This part joins the lower frame tubes of a youth bicycle and houses the crank bearings. Measured from the crank axis, a 38 mm down tube leaves forward at 49 degrees above horizontal, a 31.75 mm seat tube leaves backward at 75.5 degrees, and two chain stays, 18 mm wide and 26 mm high, leave backward at 8 degrees, centred 20 mm either side of the middle where they arrive; all are aluminium. Two bearing cups with 1.37 inch x 24 threads, 10 mm long under their flanges, screw in from end faces 68 mm apart, the drive-side one left-handed. A gear-cable guide hangs on an M5 screw, 70 degrees below forward. The drive-side cup brings in 4.2 kN, rainwater from the tubes must get out here, and 10,000 are needed a year.

The shell is welded to the aluminium frame tubes, so it is 6061, turned from round stock to 42 mm. That leaves 3.6 mm of wall outside the 34.8 mm threads. Each thread is 12 mm deep, which takes the cup's 10 mm neck. Over the cup's 8 mm of full thread the 4.2 kN presses with only 4,200 / (34.8 x 8) = 15 MPa.

Welding pulls a shell out of round. It is therefore faced, bored and vented first, and tapped after welding and ageing with piloted taps that keep both threads in line.

Holes of 8 mm open into the down tube and seat tube, and 6 mm ones into the chain stays, each toward the low side of its tube. A 5 mm hole at the bottom lets the water out. It sits 14 mm off the middle, clear of the M5 thread for the cable guide.

The part in CadQuery (millimetres):

```python
"""Bracket shell."""

from math import cos, radians, sin
import cadquery as cq

SHELL_D, SHELL_LONG, BSA = 42, 68, (34.8, 1.058, 12)  # BSA 1.37 x 24, left-handed on the drive side
GUIDE_ANGLE = -70


def polar(r, angle):
    return cq.Vector(r * cos(radians(angle)), r * sin(radians(angle)), 0)


# angle, z, diameter, depth
GUIDE_HOLE = [(GUIDE_ANGLE, 0, 5, 6.5)]
SHELL_VENTS = [  # down tube, seat tube, chain stays and the drain
    (15, 0, 8, 7), (130, 0, 8, 7), (191, -18, 6, 7), (191, 18, 6, 7), (-90, -14, 5, 7)]

d, pitch, deep = BSA
result = (
    cq.Workplane("XY")
    .cylinder(SHELL_LONG, SHELL_D / 2)
    .faces(">Z").workplane().hole(round(d - pitch, 1))
    .faces(">Z").workplane().hole(d, deep)
    .faces("<Z").workplane().hole(d, deep)
)

for angle, z, hole_d, depth in GUIDE_HOLE + SHELL_VENTS:
    at = polar(SHELL_D / 2, angle) + cq.Vector(0, 0, z)
    plane = cq.Plane(origin=at, xDir=(0, 0, 1), normal=polar(-1, angle))
    result = result.cut(cq.Workplane(plane).circle(hole_d / 2).extrude(depth))
```
